- Bolting plate between a cart's cross member and a removable track unit. Two per cart, 100 a year.
- Datum: the centre of the joint. Inboard, a 40 x 40 mm square tube ends on the plate.
- Outboard lies a pad 102 mm long and 30 mm high, with M10 threads at ±38 mm along the cart and an 8 mm dowel in its centre that stands out 10 mm.
- The bolts go in from the tube's side, with 21 mm washers.
- The unit hangs on this dowel and on a second one 495 mm further back while it is bolted up. The second one fixes its place along the cart; this one may fix only its height.
- Worst load: 1,950 N upward, 30 mm outboard of the pad's face.
- Mud and rain.

Two round dowel holes 495 mm apart would fight each other after welding. So this plate has a slot, 12 mm long and 8.3 mm high: the dowel has 0.3 mm of play in height and nearly 2 mm either way along the cart.

The load's 30 mm offset tips the joint with 58.5 N m. Over half the pad's height, 15 mm, that pulls 1,950 N on each bolt. The bolt sits 18 mm outside the tube's wall, so the plate sees 35 N m. At 52 mm wide and 6 mm thick it reaches 112 MPa, which S235 carries.

The plate is 102 mm long like the pad. Its 52 mm height leaves 6 mm above and below the tube for the weld. The 11 mm bolt holes at ±38 mm keep the washers 7.5 mm clear of the tube. Everything is one flat laser-cut outline with 5 mm corners. The slot also vents the tube during welding.

The part in CadQuery (millimetres):

```python
"""Slotted flange. Sets only the height of its dowel; the flange at the second dowel, 495 further back, sets the unit's place along the cart."""

import cadquery as cq

CLEAR = {3: 3.4, 4: 4.5, 5: 5.5, 6: 6.6, 8: 9, 10: 11, 12: 13}  # ISO 273 clearance holes
FLANGE = (102, 52, 6)
FLANGE_BOLTS = 76
FLANGE_BOLT = 10
DOWEL_HOLE = 8.3
DOWEL_SLOT = 12


def bolting_plate(size, hole):
    return (
        cq.Workplane("XY")
        .box(*size, centered=(True, True, False))
        .edges("|Z")
        .fillet(5)
        .faces(">Z")
        .workplane(origin=(0, 0, size[2]))
        .pushPoints([(-FLANGE_BOLTS / 2, 0), (FLANGE_BOLTS / 2, 0)])
        .hole(hole)
    )


flange = (
    bolting_plate(FLANGE, CLEAR[FLANGE_BOLT])
    .faces(">Z")
    .workplane(origin=(0, 0, FLANGE[2]))
    .slot2D(DOWEL_SLOT, DOWEL_HOLE)
    .cutThruAll()
)

result = flange
```
